- The clip holds one end of a vacuum slit valve's shut gate against reverse pressure.
- Datum: midway between two M4 threads, 10.5 mm apart on a level line in a flat aluminium floor.
- The floor ends 10.5 mm below the datum. The shut gate's top edge lies 12.9 mm below it, and the gate's face is 0.3 mm behind the floor's plane.
- The gate rises 53 mm into place and must not rub on the way.
- Load: 1.2 bar puts 1,730 N on the gate. Two clips and a plate above share it, which leaves about 730 N here, 14 mm below the datum.
- Room: a recess 17 mm deep. Its wall has a 41.5 mm radius, centred 23.5 mm toward the valve's middle and 13 mm below the datum.
- High vacuum, baked at 120 °C, no grease.
- 800 a year.

The clip has to reach over the gate's edge without touching it, then take 730 N. It is laser-cut from 4 mm 17-4PH, countersunk and aged for strength.

Its flat underside lies on the floor, so the floor sets the 0.3 mm gap. The finger ends 16 mm below the screws and overlaps the gate by 3.1 mm. A bevel, 0.7 mm long and 0.4 mm high, leads in a gate that leans forward.

Bending grows toward the screws, so the outline widens from 9 to 20 mm. The 5.1 mm holes leave a 2.55 mm land under each countersink. The top edge stays flat: a lip would carry no load, and sheet this thick would not take a tight bend.

A clip of 2 mm would be too weak. Through the screw holes its section modulus would be 4.0 mm³: 730 N × 14 mm / 4.0 mm³ is about 2,500 MPa, over twice the 1,170 MPa at which fully aged 17-4PH yields. Such a clip alone would fail. The seal's grip, stems and screw heads take an unknown share, which can't be counted on.

So the clip is 4 mm thick. The section modulus through the holes is 18.8 mm³ and the stress about 540 MPa, under half of yield. The screws' designer is asked to make them 2 mm longer than a 2 mm clip needs, 12 mm in all, which keeps 8 mm in the threads. Reverse pressure must still be tested.

The model, in build123d:

```python
"""End clip."""

from build123d import *

CLIP_T = 4  # 2 would yield under reverse pressure
CLIP_PITCH = 10.5
CLIP_HALF = [(4.5, -16), (4.5, -10.5), (10, -2), (10, 3), (6.5, 6.5)]
FINGER_LEAD, FINGER_ANGLE = 0.7, 30  # bevel that leads the gate in
SINK_D = 8
CLIP_HOLE = 5.1
DOWN = (Align.CENTER, Align.CENTER, Align.MAX)


def holes(places, d, depth):
    with Locations(*places):
        Cylinder(d / 2, depth, align=DOWN, mode=Mode.SUBTRACT)


def countersinks(places, d):
    with Locations(*places):
        Cone(1, d / 2, d / 2 - 1, align=DOWN, mode=Mode.SUBTRACT)


with BuildPart() as clip:
    with BuildSketch():
        Polygon(*CLIP_HALF, *[(-x, y) for x, y in CLIP_HALF[::-1]], align=None)
    extrude(amount=CLIP_T)
    underside = clip.faces().sort_by(Axis.Z)[0]
    chamfer(underside.edges().sort_by(Axis.Y)[0], FINGER_LEAD, angle=FINGER_ANGLE, reference=underside)
    screws = [(s * CLIP_PITCH / 2, 0, CLIP_T) for s in (-1, 1)]
    holes(screws, CLIP_HOLE, CLIP_T)
    countersinks(screws, SINK_D)

result = clip.part
```
